On the outside of a robot gear box is a small round boss, where a fitter reaches a shaft end to turn the joint by hand. It needs a closure that keeps splash and swarf off the shaft and its seal. Measured inward from the boss's face: the boss is 34 mm across, its bore 25 mm with a 0.5 mm chamfer. The shaft, up to 12 mm across, ends 3 mm inside and turns at 2,000 rpm. The seal begins at 9.5 mm. The part must go in by hand, stay put in any attitude while the arm moves, and come out again without special tools, many times. It carries no other load. It should be easy to see, in the machine's yellow. One per box, 400 a year.

It has to grip, let go and grip again, so it wants a springy plastic. Acetal takes that repeatedly and comes as yellow rod. At 400 a year, turning it and slitting the skirt avoids a mould.

The skirt is 24.8 mm across with a 1.15 mm wall, cut by eight 2 mm slits into fingers. A bead of 25.3 mm near their tips is squeezed in by 0.15 mm a side in the 25 mm bore. Over about 5.6 mm of free length that strains the fingers by about 1 %.

The skirt is 7 mm long and ends 2.5 mm short of the seal. It is hollow to 22.5 mm, so the turning shaft stays clear.

The rim is 34 mm across, like the boss. A 28 mm neck holds it 1 mm off the face, so a fingernail gets under it.

CAD program (build123d, mm):

```python
"""Boss cap. Delivered loose. Pushed into the boss, its beaded fingers spring in by 0.15 and hold it.

The fingers' tips lie on z = 0 and z points out of the boss, whose face is at z = 7."""

from build123d import *

BOSS_D = 34
CAP_T, CAP_PLUG = 2, 7
CAP_NECK_D, CAP_NECK = 28, 1  # holds the rim off the boss, so that a nail gets under it
CAP_SKIRT_D, CAP_BORE, CAP_BEAD_D, CAP_FINGERS, CAP_SLIT = 24.8, 22.5, 25.3, 8, 2


def corner(section, k):
    """Corner k of a lathe section as (radius, z) points. A corner is (diameter, z), with its chamfer as a third size."""
    before, here, after = (Vector(section[i % len(section)][0] / 2, section[i % len(section)][1]) for i in (k - 1, k, k + 1))
    if len(section[k]) < 3:
        return [(here.X, here.Y)]
    return [tuple(here + (other - here).normalized() * section[k][2])[:2] for other in (before, after)]


class Turned(BasePartObject):
    """A lathe section, revolved about z. rounds: {corner: radius}."""

    def __init__(self, section, rounds=None, mode=Mode.ADD):
        with BuildPart() as solid:
            with BuildSketch(Plane.XZ) as half:
                with BuildLine():
                    Polyline(*[p for k in range(len(section)) for p in corner(section, k)], close=True)
                make_face()
                for k, radius in (rounds or {}).items():
                    fillet(half.vertices().sort_by_distance((*corner(section, k)[0], 0))[0], radius)
            revolve(axis=Axis.Z)
        super().__init__(solid.part, mode=mode)


CAP_H = CAP_PLUG + CAP_NECK + CAP_T
CAP_SECTION = [
    (0, CAP_PLUG), (CAP_BORE, CAP_PLUG), (CAP_BORE, 0), (CAP_BEAD_D - 1, 0), (CAP_BEAD_D, 1.2), (CAP_BEAD_D, 1.6), (CAP_SKIRT_D, 2.6), (CAP_SKIRT_D, CAP_PLUG),
    (CAP_NECK_D, CAP_PLUG), (CAP_NECK_D, CAP_PLUG + CAP_NECK), (BOSS_D, CAP_PLUG + CAP_NECK), (BOSS_D, CAP_H, 0.8), (0, CAP_H)]

with BuildPart() as cap:
    Turned(CAP_SECTION)
    with PolarLocations(CAP_SKIRT_D / 2, CAP_FINGERS):
        Box(3 * CAP_SLIT, CAP_SLIT, CAP_PLUG, align=(Align.CENTER, Align.CENTER, Align.MIN), mode=Mode.SUBTRACT)

result = cap.part
```
